- The shin of a walking robot: joins the ankle servo below to the hip servo's holder above.
- Datum: the ankle axis, at the middle of the joint's width.
- Driven side: a disc horn with its face 26 mm from the datum, M3 threads on a 14 mm circle and a centre screw.
- Idle side: a flanged bearing, 8 mm across, its flange bearing inwards at 28 mm from the datum.
- Top: a flat holder wall with four M3 holes on a 14 mm circle, at most 60 mm above the axis. Allow 4 mm inside the piece for screw ends.
- The ankle swings ±45°. Above the axis, the servo's holder sweeps a radius of 40 mm; the foot's upper face is 14 mm below the axis.
- Loads: 12.3 N of weight and 0.51 N m about the axis; falls.
- 1,000 a year, for indoor use.

The joint is held from both sides, so the shin is a U of 2 mm 5052-H32: 52 mm inside to meet the horn's face, 56 outside to seat the bearing's flange.

The base's outer face is 52 mm above the axis. Less 2 of sheet and 4 of screw ends, that leaves 46 mm, and the 40 mm sweep clears it by 6.

The cheeks are 25 mm wide and end in a radius of 12.5 about the axis, so they stay 1.5 mm above the foot at any angle. If one cheek takes all the torque, its bending stress is 510 / (2 x 25² / 6) = 2.4 MPa; falls matter more than walking.

It is laser-cut and bent twice. Both pivot bores are then reamed in line to 7.99 mm, a press fit for the bearing, with a 0.3 mm lead-in on the outside. Either cheek can take the bearing, and right and left legs share the piece. There are spare M3 holes in cheeks and base.

CAD program (CadQuery, mm):

```python
"""Long U, drawn upside down: z = 0 is the base's outer face, and the ankle axis lies along x at z = 52."""

import cadquery as cq

T = 2
BEND_R = 2
BEND = BEND_R + T  # outer face to the end of a bend
BORE = 8
BOLT_CIRCLE = 14
BOLT_HOLE = 3.2
BEARING_SEAT, SEAT_LEAD_IN = 7.99, 0.3  # reamed: press fit of the F693 bearing
U_W, U_SPAN = 25, 52
U_SPARE = 17.5  # pitch of the spare holes along a cheek
U_BASE_SPARE = 18.6
SHIN_L = 52


def hole_group(workplane, bore=BORE):
    """A bore with four bolt holes round it, added to the workplane."""
    return (
        workplane.circle(bore / 2)
        .polarArray(BOLT_CIRCLE / 2, 0, 360, 4)
        .circle(BOLT_HOLE / 2)
    )


SHIN_SPARES = [(0, -k * U_SPARE) for k in (1, 2)]  # from the pivot

cheek = (
    cq.Workplane("YZ")
    .moveTo(-U_W / 2, 0)
    .lineTo(U_W / 2, 0)
    .lineTo(U_W / 2, SHIN_L)
    .threePointArc((0, SHIN_L + U_W / 2), (-U_W / 2, SHIN_L))
    .close()
    .extrude(U_SPAN / 2 + T, both=True)
    .faces("<Z")
    .edges("|Y")
    .fillet(BEND)
)

inside = (
    cq.Workplane("XY")
    .box(U_SPAN, 2 * U_W, SHIN_L + U_W, centered=(True, True, False))
    .faces("<Z")
    .edges("|Y")
    .fillet(BEND_R)
    .translate((0, 0, T))
)

cheek_holes = (
    hole_group(cq.Workplane("YZ", origin=(0, 0, SHIN_L)), BEARING_SEAT)
    .pushPoints(SHIN_SPARES)
    .circle(BOLT_HOLE / 2)
    .extrude(U_SPAN, both=True)
)

base_holes = (
    hole_group(cq.Workplane("XY"))
    .pushPoints([(-U_BASE_SPARE, 0), (U_BASE_SPARE, 0)])
    .circle(BOLT_HOLE / 2)
    .extrude(T)
)

result = (
    cheek.cut(inside)
    .cut(cheek_holes)
    .faces("<X or >X")
    .edges(cq.selectors.RadiusNthSelector(1))  # the bearing seats' outer rims
    .chamfer(SEAT_LEAD_IN)
    .cut(base_holes)
)
```
